Nine times in each chiller, refrigerant leaving one condenser tube has to turn back into the next, which makes 13,500 connecting pieces a year. The two copper mouths are parallel, flush and 25 mm apart between centres; each has a bore of 6.54 mm for the first 6.4 mm and 6.85 mm beyond, and the cabinet's side wall is 26 mm in front of them. The joints are torch brazed and must stay tight at 21 bar with R134a and oil inside.

Two parallel mouths 25 mm apart call for a plain U, so this is one 180° bend at 12.5 mm radius in 6.35 mm copper tube. Copper brazes readily to the copper mouths, and a CNC bender makes the piece in one stroke.

The radius is about twice the tube's diameter. Bending thins the outside of the 0.7 mm wall to about 0.7 × 12.5 / 15.7 = 0.56 mm. There 21 bar gives 2.1 × 4.95 / (2 × 0.56) = 9 MPa, which is low even for copper softened by the torch.

Each leg is 16 mm long. Of that, 12 mm goes into the mouth, and the first 6.4 mm has a gap of only 0.1 mm all round, which draws the braze in. The other 4 mm stays outside, so the curve starts clear of the joint and the flame can get round it. The bend then stands 19.7 mm out from the mouths, inside the 26 mm available.

CAD program (build123d, mm):

```python
"""Return bend."""

from math import cos, radians, sin, sqrt
from build123d import *

DEPTH = 390
FOOT = 16
T, CHASSIS_T = 1.2, 1.5
BASE_Z = FOOT + T
FLOOR = BASE_Z + CHASSIS_T
TUBE_X = 70
ELBOW_SEAT = 12
PORT_X = (25.5, -29.5)
PORT_Y = 388
PORT_Z = 501
BORE = 9
TANK_Y = 270
TANK_R = 85
RIM_Z = 470
GASKET_GAP = 2
LID_Z = RIM_Z + GASKET_GAP
DRAIN_ANGLE = 303
OVERFLOW_ANGLE = 77
STUB_D = 9.53
PIPE_D, PIPE_Y, PIPE_R, RETURN_Z, OVERFLOW_END, PORT_TAIL = 12, 38, 24, 350, DEPTH + 30, 20
EVAPORATOR = dict(r=66, pitch=10, turns=8, low=327, bend=24, reach=42, start=285, end=245)
PUMP_POST = 107
LUG_T = 3
PUMP_Z = LID_Z - PUMP_POST - LUG_T
CHAMBER_H = 14
WALL = 2.5
SPIGOT_Z, SPIGOT_L, LINK_L = PUMP_Z + CHAMBER_H + WALL, 12, 30  # a short hose takes up the riser's welding tolerance
FIN_X = -84
FIN_Y = 12
FIN_Z = 24
SUCTION_D, EVAPORATOR_D, LARGE, SMALL, CAPILLARY_D, LINE_WALL, LAP = 9.53, 8, 7.94, 6.35, 2.2, 0.7, 12
TUBE_PITCH = 25
MOUTH_X = 84
LINE_X = 98
SLEEVE_T = 6
COIL = [(FIN_Y + 11.2 + k % 2 * TUBE_PITCH * cos(radians(30)), FIN_Z + 10 + k * TUBE_PITCH / 2) for k in range(20)]
DISCHARGE, SUCTION = (MOUTH_X, 235, 130), (80, 360, 190)
LIQUID_Z = COIL[0][1]
DRIER_Y = 52
DRIER_L = 88
CROSS_SEAT = 6
CROSS_Y = DRIER_Y + DRIER_L + CROSS_SEAT
CAPILLARY_Y, CAPILLARY_R, CAPILLARY_PITCH, CAPILLARY_TURNS = 186, 25, 2.7, 6  # 1.25 m of 1.0 bore pass about 3.5 g/s
CAPILLARY_X = LINE_X - CAPILLARY_TURNS * CAPILLARY_PITCH
VALVE_X = 58
INJECTION_D, INJECTION_BORE = 1.9, 0.7  # pulsed more as the bath warms, it cools the suction gas and parks spare charge in the accumulator
ACCUMULATOR = Vector(-81, 164, FLOOR + SLEEVE_T)
ACCUMULATOR_H = 145
ACCUMULATOR_PORTS = [(-4, 11.5), (-4, -11.5), (12, 0)]  # in, out, injection
X, Y, Z = Vector(1, 0, 0), Vector(0, 1, 0), Vector(0, 0, 1)
CUT = Mode.SUBTRACT


def polar(r, angle, z=0):
    return Vector(r * cos(radians(angle)), r * sin(radians(angle)), z)


def tube(path, d, wall=0):
    with BuildPart() as part:
        with BuildSketch(Plane(path @ 0, z_dir=path % 0)):
            Circle(d / 2)
            if wall:
                Circle(d / 2 - wall, mode=CUT)
        sweep(path=path)
    return part.part


def bent(corners, radius):
    with BuildLine(mode=Mode.PRIVATE) as path:
        FilletPolyline(corners, radius=radius)
    return path.wire()


def arcs(curve, pairs, first, last):
    """Follows a helix or spline with pairs of tangent arcs, entering along first and leaving along last."""
    marks = [k / pairs for k in (0.15, *range(1, pairs), pairs - 0.15)]
    stations = [(curve @ 0, first), *[(curve @ u, curve % u) for u in marks], (curve @ 1, last)]
    for (a, s), (b, t) in zip(stations, stations[1:]):
        along, turn = (b - a).dot(s + t), 2 - 2 * s.dot(t)
        arm = (sqrt(along**2 + turn * (b - a).length**2) - along) / turn
        middle = (a + b + (s - t) * arm) / 2
        TangentArc(a, middle, tangent=s)
        TangentArc(middle, b, tangent=b - t * arm - middle)


def evaporator_path(r, pitch, turns, low, bend, reach, start, end):
    """Up through the tank's floor, round the helix to the top, and down again outside it."""
    high = low + turns * pitch
    with BuildLine(mode=Mode.PRIVATE) as path:
        FilletPolyline((r, -reach, end), (r, -reach, low), (r, 0, low), radius=bend)
        arcs(Pos(Z=low) * Edge.make_helix(pitch, high - low, r), 2 * turns, Y, Y)
        FilletPolyline((r, 0, high), (r, reach, high), (r, reach, end), radius=bend)
    return path.wire().rotate(Axis.Z, start)


def legs(path):
    return [Vector((path @ end).X, (path @ end).Y) for end in (0, 1)]


def u_path(leg):
    with BuildLine(mode=Mode.PRIVATE) as path:
        Line((leg, 0), (0, 0))
        TangentArc((0, 0), (0, TUBE_PITCH), tangent=-X)
        Line((0, TUBE_PITCH), (leg, TUBE_PITCH))
    return path.wire()


def capillary_path():
    end, up = EVAPORATOR["end"], Vector(CAPILLARY_X, CAPILLARY_Y + CAPILLARY_R + 4)
    with BuildLine(mode=Mode.PRIVATE) as path:
        Line((LINE_X, CROSS_Y + CROSS_SEAT - 2, LIQUID_Z), (LINE_X, CAPILLARY_Y, LIQUID_Z))
        helix = Edge.make_helix(CAPILLARY_PITCH, LINE_X - CAPILLARY_X, CAPILLARY_R, lefthand=True)
        arcs(Plane((LINE_X, CAPILLARY_Y, LIQUID_Z + CAPILLARY_R), -Z, -X) * helix, 2 * CAPILLARY_TURNS, Y, Y)
        FilletPolyline((CAPILLARY_X, CAPILLARY_Y, LIQUID_Z), up + Z * LIQUID_Z, up + Z * (end - 22), COIL_IN + Z * (end - 22), COIL_IN + Z * (end + 15), radius=8)
    return path.wire()


def hoop(a, b, top, *between):
    """Up from a, across at the height top, and down to b."""
    return [a, *[Vector(*tuple(p)[:2], top) for p in (a, *between, b)], b]


def pipe_path(z, short=PORT_TAIL + 2):
    return bent([(0, 0, z), (0, 0, PORT_Z), (0, PORT_Y - short - TANK_Y - PIPE_Y, PORT_Z)], PIPE_R)


COIL_LEGS = legs(evaporator_path(**EVAPORATOR))
COIL_OUT, COIL_IN = [leg + Y * TANK_Y for leg in COIL_LEGS]
HAIRPIN_X, RETURN_X = FIN_X - 5, MOUTH_X + 4
VAPOUR_IN, VAPOUR_OUT, INJECTION = [ACCUMULATOR + (*port, ACCUMULATOR_H) for port in ACCUMULATOR_PORTS]
VAPOUR_Z, SUCTION_LOOP = 218, (255, (SUCTION[0], VAPOUR_OUT.Y))
DISCHARGE_LOOP = [COIL[-1], (275, COIL[-1][1]), (275, 70), (DISCHARGE[1], 70), DISCHARGE[1:]]  # both loops give as the compressor rocks
DRAIN_BEND = polar(TUBE_X / cos(radians(DRAIN_ANGLE)), DRAIN_ANGLE)
OVERFLOW_BEND = polar(PORT_X[0] / cos(radians(OVERFLOW_ANGLE)), OVERFLOW_ANGLE)
TUBES = {
    "hairpin": (u_path(MOUTH_X - HAIRPIN_X), LARGE, LINE_WALL),
    "return_bend": (u_path(RETURN_X - MOUTH_X + LAP), SMALL, LINE_WALL),
    "discharge_line": (bent([(MOUTH_X - LAP, *COIL[-1]), *[(LINE_X, *p) for p in DISCHARGE_LOOP], (MOUTH_X - LAP, *DISCHARGE[1:])], TUBE_PITCH / 2), SMALL, LINE_WALL),
    "liquid_line": (bent([(MOUTH_X - LAP, *COIL[0]), (LINE_X, *COIL[0]), (LINE_X, DRIER_Y + LAP, LIQUID_Z)], TUBE_PITCH / 2), SMALL, LINE_WALL),
    "capillary": (capillary_path(), CAPILLARY_D, 0.6),
    "injection_tube": (bent([(VALVE_X - 16, CROSS_Y, LIQUID_Z), *hoop((ACCUMULATOR.X + 22, CROSS_Y, LIQUID_Z), INJECTION - Z * 5, INJECTION.Z + 25)], 8),
                       INJECTION_D, (INJECTION_D - INJECTION_BORE) / 2),
    "evaporator": (evaporator_path(**EVAPORATOR), EVAPORATOR_D, 1),
    "vapour_line": (bent(hoop(COIL_OUT + Z * (EVAPORATOR["end"] + LAP), VAPOUR_IN, VAPOUR_Z), PIPE_R), SUCTION_D, LINE_WALL),
    "suction_line": (bent(hoop(VAPOUR_OUT, Vector(SUCTION) - Z * LAP, *SUCTION_LOOP), PIPE_R), SUCTION_D, LINE_WALL),
    "riser": (pipe_path(SPIGOT_Z + LINK_L - SPIGOT_L), PIPE_D, (PIPE_D - BORE) / 2),
    "return_pipe": (pipe_path(RETURN_Z), PIPE_D, (PIPE_D - BORE) / 2),
    "overflow_tube": (bent([polar(TANK_R - 3, OVERFLOW_ANGLE), OVERFLOW_BEND, (PORT_X[0], OVERFLOW_END - TANK_Y)], 40), STUB_D, 0.9),
    "drain_pipe": (bent([polar(TANK_R - 3, DRAIN_ANGLE), DRAIN_BEND, (TUBE_X, ELBOW_SEAT + 1 - TANK_Y)], 40), STUB_D, 0.9),
}

result = tube(*TUBES['return_bend'])
```
